A tool spindle on a fast-moving robot platform is turned by a gear pair in a sealed, greased chamber. You are designing the gear on the spindle.

Heights in mm from the platform's datum plane:
- The driving gear is 52 mm away: 52 teeth, module 1, 20 degrees, from −6 to 2. The ratio is 1 to 1.
- The spindle has a hexagon 13.97 across flats, up to −0.7. An M12 nut, with its face at 2, pulls the gear down on a bearing's inner ring at −11, whose face is 20 to 23.8 across.
- Round that bearing lies a retainer with a 29 bore. Its screw heads reach −6.6.
- Chamber: 57 across.
- Peak torque 22 N m, both ways, with as little play as possible.
- 300 are made a year.

The ratio and the centre distance give 52 teeth of module 1, 8 mm wide, thinned for 0.06 mm of backlash in the pair. The chamber is sealed and greased, so the steel need not be stainless. I use 42CrMo4, turned, hobbed and hardened.

A hexagon hole, 14 mm across flats, drives the spindle with 0.03 mm of play. It runs the full 13 mm of height, of which 10.3 mm bear on the spindle. At 22 N m the edges of its flats see about 65 MPa.

A hub 22 mm across reaches down to −11. It stands on the bearing's inner ring only, so the nut can clamp gear and bearing together. The hub also passes through the retainer's bore and holds the teeth 0.6 mm above its screw heads.

The model, in CadQuery:

```python
"""Spindle gear."""

import math
import cadquery as cq

BEARINGS = {"6004": (20, 42, 12), "6002": (15, 32, 9), "6900": (10, 22, 6), "688": (8, 16, 5), "6804": (20, 32, 7), "6801": (12, 21, 5)}
GEAR_MODULE, GEAR_TEETH, GEAR_Z, GEAR_W, BACKLASH = 1, 52, -6, 8, 0.06
GEAR_AF = 14
GEAR_HUB = 22
SPINDLE_ZS = (-38, -18)


def sin(degrees):
    return math.sin(math.radians(degrees))


def cos(degrees):
    return math.cos(math.radians(degrees))


def turned_by(point, angle):
    x, y = point[:2]
    return (x * cos(angle) - y * sin(angle), x * sin(angle) + y * cos(angle), *point[2:])


def hexagon(across, z0, z1):
    return cq.Workplane("XY", origin=(0, 0, z0)).polygon(6, across / cos(30)).extrude(z1 - z0)


SPINDLE_BEARING = BEARINGS["6804"]
BEARINGS_TOP = SPINDLE_ZS[1] + SPINDLE_BEARING[2]


def gear_outline(z):
    """Involute teeth of 20 degrees, one of them on +x."""
    pitch = GEAR_MODULE * GEAR_TEETH / 2
    base, root, tip = pitch * cos(20), pitch - 1.25 * GEAR_MODULE, pitch + GEAR_MODULE
    involute = lambda r: math.sqrt((r / base) ** 2 - 1) - math.acos(base / r)
    flank = lambda r: math.degrees((math.pi * GEAR_MODULE - BACKLASH) / (4 * pitch) + involute(pitch) - involute(r))
    at = lambda r, side, k: turned_by((r, 0), 360 * k / GEAR_TEETH + side * flank(r))
    teeth = cq.Workplane("XY", origin=(0, 0, z)).moveTo(*at(root, -1, 0))
    for k in range(GEAR_TEETH):
        if k > 0:
            teeth = teeth.lineTo(*at(root, -1, k))
        teeth = (
            teeth.threePointArc(at(pitch, -1, k), at(tip, -1, k))
            .lineTo(*at(tip, 1, k))
            .threePointArc(at(pitch, 1, k), at(root, 1, k))
        )
    return teeth.close()


hub = (
    cq.Workplane("XY", origin=(0, 0, BEARINGS_TOP))
    .circle(GEAR_HUB / 2)
    .extrude(GEAR_Z + 1 - BEARINGS_TOP)
    .faces("<Z")
    .chamfer(0.3)
)

gear = (
    gear_outline(GEAR_Z)
    .extrude(GEAR_W)
    .union(hub)
    .cut(hexagon(GEAR_AF, BEARINGS_TOP, GEAR_Z + GEAR_W))
)

result = gear
```
